Needed: 300 a year of the cross beam that lets a lifting vehicle's two front casters follow the floor. It rocks about a pin that points along the vehicle; that axis is the datum.
- Pin: 25 mm middle, to be held fast in the beam, between bush flanges 15.9 mm apart.
- Casters: swivel axes 200 mm to each side, under pads whose tops are 34.6 mm above the pin.
- Buffers: 40 mm diameter, 95 mm to each side, their free tops 26 mm below the pin. The beam must press on both by 0.3 mm when level, which takes about 2 kN each, and tilt 1.5° each way.
- Room: floor plate 41 mm below, a shelf 99 mm above.
- Loads: 2.0 kN on both casters at once at rest, or a little more on one. Rolling onto a 10 mm sill, one takes about 3.2 kN up and 2.0 kN backward.

At rest the bending is greatest at the pin: 2.0 kN x 200 mm from a caster and 2 kN x 95 mm from a buffer make 590 N m, just where the 25 mm hole takes material away. A keel between the buffers restores it. The beam is 80 mm deep there and still clears the floor plate by 5 mm. With about 15,000 mm³ of section modulus the stress is 39 MPa.

The sill blow is harder. It bends and twists the necks, where the beam steps up over the caster pads. These are about 46 mm deep with 20 mm inner corners, and I estimate 262 MPa there, against 355 MPa at yield, to be tested. Beyond the necks the arms taper, as little load is left.

S355 plate, laser cut and faced to 15.5 mm, suits a flat shape like this, and the pivot is reamed for a pressed pin. The flat belly lies 25.3 mm below the pin, 0.7 mm above the buffers' free tops, and shims set the preload. A belly 26.3 mm below the pin would squeeze the buffers by 0.3 mm without any, but only on paper: a laser-cut edge in plate this thick can be 0.3 mm out, and so can a moulded buffer's height, which would leave anything from no preload to double or more. So each buffer gets shims underneath that fill its gap to the level beam, and 0.3 mm more. That makes 1 mm if both heights are true, and 0.4 to 1.6 mm if both are out. I ask the chassis's designer for these shims, 40 mm across with a hole for the buffer's M8 stud.

The model, in FreeCAD:

```python
"""Caster beam. Its flat belly lies on both buffers; a keel between them makes up for the pin's hole. The pin's axis is z, and y points up; FLOOR_Z, FLOOR_TOP and PIVOT_Z are heights above the ground."""

import FreeCAD as App
import Part
from FreeCAD import Vector

SIDES = (1, -1)  # left, right
FLOOR = 7.94
PAD = 9.53
PLATE = 15.5  # the beam is faced to this, so that its end play doesn't hang on the rolling mill
LEAD_IN = 0.5  # chamfer on bores and shaft ends
FLOOR_Z = 26
FLOOR_TOP = FLOOR_Z + FLOOR
SEAT_H = 41
PIVOT_Z = FLOOR_TOP + SEAT_H
PIVOT_COLLAR = 25
BEAM_BUFFER, BEAM_BUFFER_AT, BEAM_PRELOAD = (40, 15), 95, 0.3  # both press on the beam with 2 kN, so that it bears part of a one-sided load, 120 N m for each mrad
BEAM_SHIM = 1  # under each buffer; fitted between 0.4 and 1.6, to set the preload whatever the belly's and the buffer's errors
CASTER_Y = 200
CASTER_H = 100
BEAM_BACK, BEAM_NECK, BEAM_KEEL = (45, 44), (145, 88), (60, 36)  # out from the pivot and over it; the keel's half length between the buffers, and its depth under the pin
ARM_TIP, ARM_FILLET = (34, 6), 20  # an arm's end, past the caster's axis and over its pad, and its corners


def bore(shape, points, diameter, top=PLATE / 2, lead_in=LEAD_IN):
    """Fitted holes through a plate, with a lead-in on top."""
    for x, y in points:
        shape = shape.cut(Part.makeCylinder(diameter / 2, 2 * PLATE, Vector(x, y, top - 2 * PLATE)))
        shape = shape.cut(Part.makeCone(diameter / 2, diameter / 2 + lead_in, lead_in, Vector(x, y, top - lead_in)))
    return shape


def edges_at(shape, points):
    """The edges across the plate at the outline's corners; their centres lie at z = 0."""
    return [e for e in shape.Edges if any(e.CenterOfMass.distanceToPoint(Vector(x, y, 0)) < 0.01 for x, y in points)]


def arm_tail(side, caster, heel, neck, back):
    """From the heel behind the buffer out over a caster pad and back."""
    seat, length = CASTER_H + PAD - PIVOT_Z, caster + ARM_TIP[0]
    return [(side * x, y) for x, y in (heel, (heel[0] + 10, seat), (length, seat), (length, seat + ARM_TIP[1]), neck, back)]


heel = (BEAM_BUFFER_AT + BEAM_BUFFER[0] / 2, BEAM_SHIM + BEAM_BUFFER[1] - BEAM_PRELOAD - SEAT_H)
left, right = (arm_tail(s, CASTER_Y, heel, BEAM_NECK, BEAM_BACK) for s in SIDES)
keel = [(-BEAM_KEEL[0], heel[1]), (0, -BEAM_KEEL[1]), (BEAM_KEEL[0], heel[1])]

outline = [Vector(x, y, -PLATE / 2) for x, y in left + right[::-1] + keel]
beam = Part.Face(Part.makePolygon(outline + outline[:1])).extrude(Vector(0, 0, PLATE))
beam = beam.makeFillet(ARM_FILLET, edges_at(beam, keel + [tail[k] for tail in (left, right) for k in (1, 4, 5)]))
beam = bore(beam, [(0, 0)], PIVOT_COLLAR)

result = beam
Part.show(result)
```
